- Joins the two halves of an aircraft cabin's skin along the belly, and ties them to the floor structure.
- Datum: x aft from the cabin's front face, z from the ground, on the centreline.
- The skin's inside rises gently along the seam: z = 365 at the front, about 413 at x = 1,530. It slopes up by 3° to each side.
- Four cross beams have their undersides at z = 460, at x = 200, 600, 800 and 1,175.
- Power leads cross the centreline between x = 220 and 580, as low as z = 418.
- The skins weigh about 30 kg together; landings reach 3 g.
- It goes in from below, before the skins.
- Two a year.

The leads rule out a full-height web, so I make a low rail with four posts. The rail is 30 deep and tops out near z = 400 where the leads cross. The posts, 40 wide, rise to the beams' undersides and are bonded there. Inner corners have a 10 mm radius for the router and against splitting.

The lower edge follows the belly from x = 30 to 1,530. It is 18 mm thick, so each skin gets a 9 mm strip of bond. Even if this joint alone held both skins, 30 × 9.81 × 3 = 880 N over 27,000 mm² is 0.03 MPa. The posts' tops are the smaller bond: 4 × 40 × 18 = 2,880 mm² makes 0.31 MPa, or 1.2 MPa if one post took it all, which is still low for a structural adhesive.

Because the skins slope by 3°, the square edge is raised by about 0.7 mm at the middle, and adhesive fills the wedge.

Plywood is light and bonds well. The whole outline is routed from one flat sheet, then painted, except for the lower edge and the posts' tops, which stay bare for the adhesive.

The part in build123d (millimetres):

```python
"""Keelson. Laps the belly's seam, and hangs the skins on the floor and seat beams.

It is drawn lying flat: x runs aft from the cabin's front face, y is the height above the ground, and the thickness
runs along z from 0 to 18, so the aircraft's centreline is at z = 9.
"""

from math import cos, prod, radians, sin, tan
from build123d import *

def slope(angle):
    return tan(radians(angle))


POD_ROWS = [
    (0, 540, 360, 1192, 560, 4.1, 3.2),
    (390, 646, 364, 1298, 575, 4.2, 3.3),
    (780, 700, 370, 1420, 590, 4.3, 3.4),
    (1170, 715, 386, 1518, 600, 4.2, 3.5),
    (1560, 692, 410, 1514, 605, 4.0, 3.6),
    (1950, 640, 440, 1436, 610, 3.7, 3.7),
]
POD_DRAFT = 3  # roof and belly fall away from the centre seam
SKIN = 5
GLUE_LINE = 0.1
FLOOR_Z = 500
KEELSON, KEELSON_DEPTH, KEELSON_SPAN = 18, 30, (30, 1530)
TUBE = 40
FLOOR_BEAMS = (200, 600)
SEAT_BEAMS = (800, 1175)


def skin_point(x, angle, inset=0.0):
    """A point of the pod's left half, from -90 at the belly to 90 at the roof, so far under the outer face."""
    if inset:
        normal = tangent(lambda a: skin_point(x, a), angle).cross(skin_point(x + 1, angle) - skin_point(x - 1, angle)).normalized()
        across = Vector(0, normal.Y if abs(angle) < 90 else 0, normal.Z)
        return skin_point(x, angle) + across * (inset / across.dot(across))
    weights = [prod((x - other[0]) / (row[0] - other[0]) for other in POD_ROWS if other is not row) for row in POD_ROWS]
    half, belly, roof, waist, upper, lower = (sum(w * row[k] for w, row in zip(weights, POD_ROWS)) for k in range(1, 7))
    c, s = abs(cos(radians(angle))), sin(radians(angle))
    high, full = (roof - waist, upper) if s > 0 else (waist - belly, lower)
    r = (c**full + abs(s) ** full) ** (-1 / full)
    return Vector(x, -half * r * c, waist + (high - half * r * c * slope(POD_DRAFT)) * r * s)


def tangent(curve, angle):
    angle = max(-89.9, min(89.9, angle))
    return (curve(angle + 0.05) - curve(angle - 0.05)).normalized()


lift = KEELSON / 2 * slope(POD_DRAFT) + 2 * GLUE_LINE
belly = [(x, skin_point(x, -90, SKIN).Z + lift) for x in range(KEELSON_SPAN[0], KEELSON_SPAN[1] + 1, 250)]
top = [(x, z + KEELSON_DEPTH) for x, z in belly]
with BuildPart() as keelson:
    with BuildSketch() as outline:
        with BuildLine():
            Spline(belly)
            Line(belly[-1], top[-1])
            Spline(top[::-1])
            Line(top[0], belly[0])
        make_face()
        for x in FLOOR_BEAMS + SEAT_BEAMS:
            with Locations((x, FLOOR_Z - TUBE)):
                Rectangle(TUBE, FLOOR_Z - TUBE - skin_point(x, -90).Z - KEELSON_DEPTH / 2, align=(Align.CENTER, Align.MAX))
        fillet([corner for corner in outline.vertices() if corner.Y < FLOOR_Z - TUBE - 1], 10)
    extrude(amount=KEELSON)

result = keelson.part
```
